In a 230 V distribution panel one neutral feed is shared between four outlets. This part joins them.

- Connections: one ring lug for the 32 A feed and four for 16 A branches, all M4 and 8 mm wide, fitted from above with a screwdriver.
- Upstream protection is 32 A, so any two branches together can carry the full current.
- Current density: no more than 3.5 A/mm² anywhere.
- Support: two insulating pillars, 16 mm across flats, 90 mm apart, with M4 threads 11 mm deep in their tops.
- Contacts must stay sound for years indoors, without attention.
- 2,000 a year; no dedicated tool.

Thread length decides the thickness here, not current. M4 screws want about 1.5 diameters of thread, so the bar is 6 mm thick and is tapped directly, without nuts to hold underneath.

Free-cutting brass bar, 12 × 6 mm, drills and taps cleanly. It conducts less well than copper, but at a tapped hole (12 − 4) × 6 = 48 mm² remains, and 32 A is only 0.7 A/mm². Tin plating keeps the contact faces from tarnishing.

Five ways at 15 mm pitch leave 7 mm between neighbouring lugs. The feed goes in the middle, with two branches on each side. The pillars' screws pass through 4.5 mm holes at ±45 mm, one pitch beyond the last ways, so no lug shares a fixing. With 7 mm beyond each hole the bar is 104 mm long. It is sawn, drilled and tapped, which needs no tool of its own.

The part in CadQuery (millimetres):

```python
"""Neutral busbar."""

import cadquery as cq

CLEAR_M4 = 4.5
BAR_T, BAR_W, BAR_PITCH, BAR_END = 6, 12, 15, 7
NEUTRAL_WAYS = [(k - (5 - 1) / 2) * BAR_PITCH for k in range(5)]
NEUTRAL_FIXING = 2 * (NEUTRAL_WAYS[-1] + BAR_PITCH)


def terminal_bar(ways, fixing, width, height):
    return (
        cq.Workplane("XY")
        .box(fixing + 2 * BAR_END, width, height, centered=(True, True, False))
        .faces(">Z")
        .workplane(origin=(0, 0, height))
        .pushPoints([(x, 0) for x in ways])
        .hole(4)  # tapped
        .pushPoints([(s * fixing / 2, 0) for s in (-1, 1)])
        .hole(CLEAR_M4)
    )


result = terminal_bar(NEUTRAL_WAYS, NEUTRAL_FIXING, BAR_W, BAR_T)
```
